- Hinge for the moving handle of a hand tool, which swings 24° at every squeeze.
- Datum: rear face of the rear plate, z = 0, going forwards; sizes in mm.
- Rear plate: 0 to 2, bore 8.00, with a 0.6 chamfer at z = 0.
- Handle cheeks: 2.2 to 4.2 and 10.4 to 12.4, bores 8.00.
- Front plate: 12.6 to 18.6, bore 8.00.
- Load: up to 5 kN across the pin, shared by the two cheeks.
- Assembly: it stands in the rear plate first, the handle and then the front plate are lowered over it, and only then is it secured from the front. It must come out again for service.
- Greased, not sealed; 8,000 a year.

Because the other pieces are lowered over it, the pin has its head at the rear and a plain front end that passes every bore. The head is 12 mm wide and 2.5 mm high. The 0.5 mm radius under it sits in the rear plate's chamfer.

The shank is 7.95 mm, which leaves 0.05 mm to turn in. Each cheek brings 2.5 kN right beside a plate. That is 2,500 / 50 = 50 MPa in shear on the pin and 2,500 / (8 x 2) = 156 MPa on the cheek's bore, so wear matters more than strength. The pin is 42CrMo4, cold headed, hardened and ground.

A groove 7 mm in diameter and 0.95 mm wide takes a standard DIN 6799 clip. It starts 19.0 mm from the head: 18.6 mm of stack and 0.4 mm of end play. The groove is rolled, and 1.5 mm of chamfered pin stands beyond it.

The part in CadQuery (millimetres):

```python
"""Handle pin. z = 0 is under the head, on the rear plate's rear face; the stem runs forwards to -z, against the brief's z."""

import cadquery as cq

HOOK_T = 6
SHEET_T = 2
FORK = 6.2
SIDE_PLAY = 0.2
GAP = FORK + 2 * (SHEET_T + SIDE_PLAY)  # between the front plate (hook) and the rear plate (cover)
COVER_BACK = -GAP - SHEET_T
UNDER_HEAD = 0.5
PIN_D, PIN_PLAY, PIN_HEAD_D, PIN_HEAD_H, PIN_END = 8, 0.05, 12, 2.5, 1.5
GROOVE_D = 7
GROOVE_W = 0.95
END_PLAY = 0.4  # of the pin
PIN_GRIP = HOOK_T - COVER_BACK + END_PLAY  # from under a head to the clip's groove
HEAD_TOP_R, HEAD_RIM_R = 1, 0.3

r = (PIN_D - PIN_PLAY) / 2
end = -PIN_GRIP - GROOVE_W - PIN_END

result = (
    cq.Workplane("XZ")
    # head
    .moveTo(0, PIN_HEAD_H)
    .lineTo(PIN_HEAD_D / 2 - HEAD_TOP_R, PIN_HEAD_H)
    .tangentArcPoint((HEAD_TOP_R, -HEAD_TOP_R))
    .lineTo(PIN_HEAD_D / 2, HEAD_RIM_R)
    .tangentArcPoint((-HEAD_RIM_R, -HEAD_RIM_R))
    .lineTo(r + UNDER_HEAD, 0)
    .tangentArcPoint((-UNDER_HEAD, -UNDER_HEAD))
    # stem, with a clip's groove at its end
    .lineTo(r, -PIN_GRIP)
    .lineTo(GROOVE_D / 2, -PIN_GRIP)
    .lineTo(GROOVE_D / 2, -PIN_GRIP - GROOVE_W)
    .lineTo(r, -PIN_GRIP - GROOVE_W)
    .lineTo(r, end + 0.5)
    .lineTo(r - 0.5, end)
    .lineTo(0, end)
    .close()
    .revolve(360, (0, 0, 0), (0, 1, 0))
)
```
